Housing for the inner bearing of a long shaft that drives a robot's brush. Datum: the outer face of a 10 mm arm; distances outward, in mm.

- Arm: a 25 bore right through, with 4.5 holes on a 35 circle. A gearbox sits on its far side, with a pilot 2 long in the same bore and four M4 threads 8 deep.
- Bearing: 6900-2RS, with a rubbing seal on each side, 10 × 22 × 6, from 1 to 7.
- Shaft: 10 across in the bearing, 13 from 7 to 9, then 14.
- Another bearing, 247 away, fixes the shaft endways. This one must let it grow and shift.
- Load: only 31 N across, at 300 rpm.
- Wind-blown dust reaches the shaft.
- 200 a year.

The load is small. Alignment and dust decide the shape.

I turn it from 6061, with spigot and bearing seat cut in one chucking so that they share an axis. The 24.97 mm spigot goes 4 mm into the arm's bore, which also centres the gearbox. The same four screws hold both, through 4.5 mm holes in a flange 44 mm across and 9 mm thick.

The seat is 22.02 mm, a sliding fit, and ends 1 mm beyond the bearing. The outer ring can follow the shaft without being loaded endways.

Past the seat the bore narrows to 14.6 mm round the 14 mm shaft. That gap of 0.3 mm runs for 11 mm along a nose, and holds back coarse grit without touching the shaft. Finer dust can pass it, and the bearing's own seals must stop that. The nose is 26 mm across, just small enough for M4 button heads to sit beside it.

The model, in FreeCAD:

```python
"""Motor boss."""

import math
import FreeCAD as App
import Part
from FreeCAD import Vector

CLEAR = {3: 3.4, 4: 4.5, 5: 5.5, 6: 6.6, 8: 9}  # clearance holes by thread
SLIP = 0.03
BEARINGS = {6000: (10, 26, 8, 15.1), 6001: (12, 28, 8, 17.1), 6202: (15, 35, 11, 21.4), 6004: (20, 42, 12, 27), 6900: (10, 22, 6, 13.8), 6902: (15, 28, 7, 19.2)}  # bore, outside, width, inner ring
LOOSE_SEAT = -0.02  # H7, for the bearing of each shaft that floats
BAR_D = 14
MOTOR_PCD = 35
MOTOR_PILOT = 25
MOTOR_BOSS, MOTOR_BOSS_NOSE = (44, 9), (26, 20)  # diameter and end of flange and nose: the jackshaft's inner bearing, on the motor arm
MOTOR_BOSS_SPIGOT, MOTOR_BOSS_SEAT, DUST_GAP = 4, 8, 0.6  # the bearing floats 1 short of the seat's floor


def polar(centre, radius, angle):
    return (centre[0] + radius * math.cos(math.radians(angle)), centre[1] + radius * math.sin(math.radians(angle)))


def circle_of(centre, pcd, count, start=0):
    return [polar(centre, pcd / 2, start + 360 * k / count) for k in range(count)]


def drill(shape, places, diameter, depth):
    """Holes that go down from each place."""
    return shape.cut([Part.makeCylinder(diameter / 2, depth, Vector(*place), Vector(0, 0, -1)) for place in places])


def make_motor_boss():
    """Houses the jackshaft's inner bearing. Its spigot shares the arm's reamed bore with the gearbox's pilot, and the same four screws hold both; z = 0 lies on the arm."""
    edge = 0.3
    spigot = (MOTOR_PILOT - SLIP) / 2
    flange, flange_end = MOTOR_BOSS[0] / 2, MOTOR_BOSS[1]
    nose, nose_end = MOTOR_BOSS_NOSE[0] / 2, MOTOR_BOSS_NOSE[1]
    seat = (BEARINGS[6900][1] - LOOSE_SEAT) / 2
    bore = (BAR_D + DUST_GAP) / 2
    start = -MOTOR_BOSS_SPIGOT

    # Half the section, as (radius, z). Outer corners are chamfered.
    section = [
        (spigot - edge, start), (spigot, start + edge),
        (spigot, 0),
        (flange - edge, 0), (flange, edge),
        (flange, flange_end - edge), (flange - edge, flange_end),
        (nose, flange_end),
        (nose, nose_end - edge), (nose - edge, nose_end),
        (bore + edge, nose_end), (bore, nose_end - edge),
        (bore, MOTOR_BOSS_SEAT + edge), (bore + edge, MOTOR_BOSS_SEAT),
        (seat, MOTOR_BOSS_SEAT),
        (seat, start + edge), (seat + edge, start),
    ]
    profile = Part.makePolygon([Vector(r, 0, z) for r, z in section + section[:1]])
    boss = Part.Face(profile).revolve(Vector(0, 0, 0), Vector(0, 0, 1), 360)
    return drill(boss, [(x, y, flange_end) for x, y in circle_of((0, 0), MOTOR_PCD, 4, 45)], CLEAR[4], flange_end)


result = make_motor_boss()
Part.show(result)
```
